We need the printed face of a small energy meter, seen through its clear front pane. It carries the ratings and frames the display.

- Datum: centre of the pane, which is 31.8 × 39.3 mm.
- The pane is welded down along its edge; the outer 0.8 mm all round must stay free.
- Behind lies a flat plastic panel, 0.2 mm from the pane.
- The panel has an opening 27.8 × 18 centred 6.8 above the datum, for a display whose digits span 25.2 × 7.4, and a 4 mm hole at (-2.3, -12.7) for a 3 mm signal lamp. The raw edges of both should not show.
- Indoors, no wear; it must stay flat and legible for the meter's life.
- 200,000 a year.

Print, flatness and a 0.2 mm gap point to polyester film, printed in sheets, backed with adhesive and cut on a steel-rule die.

The plate is 0.15 thick, adhesive included: 0.1 film on 0.05 adhesive, which leaves 0.05 for ink and tolerances. At 0.2 it would fill that gap, and ink or a slightly thick film would hold the pane off its weld.

The outline is 30 × 37.4, so it stays 0.9 inside the pane's edge and clear of the weld. The display opening is 27 × 17.6, smaller than the panel's by 0.4 at each side and 0.2 above and below, which hides the moulded edge and still shows every digit. The lamp hole is 3.6 for the same reason.

That leaves webs 1.5 wide beside the display, the narrowest places on the part and wide enough to cut and handle. Below the display a field 30 × 16.7 remains for the ratings, broken only by the lamp hole.

The part in FreeCAD (millimetres):

```python
"""Rating plate."""

import FreeCAD as App
import Part
from FreeCAD import Vector

PLATE_W = 30
PLATE_H = 37.4
PLATE_T = 0.15  # 0.1 film on 0.05 adhesive, in a gap of 0.2
VIEW_W, VIEW_H, VIEW_Y = 27, 17.6, 6.8
LAMP_AT, LAMP_HOLE = (-2.3, -12.7), 3.6

plate = Part.makeBox(PLATE_W, PLATE_H, PLATE_T, Vector(-PLATE_W / 2, -PLATE_H / 2, 0))
view = Part.makeBox(VIEW_W, VIEW_H, PLATE_T + 2, Vector(-VIEW_W / 2, VIEW_Y - VIEW_H / 2, -1))
lamp = Part.makeCylinder(LAMP_HOLE / 2, PLATE_T + 2, Vector(*LAMP_AT, -1))

result = plate.cut(view).cut(lamp)
Part.show(result)
```
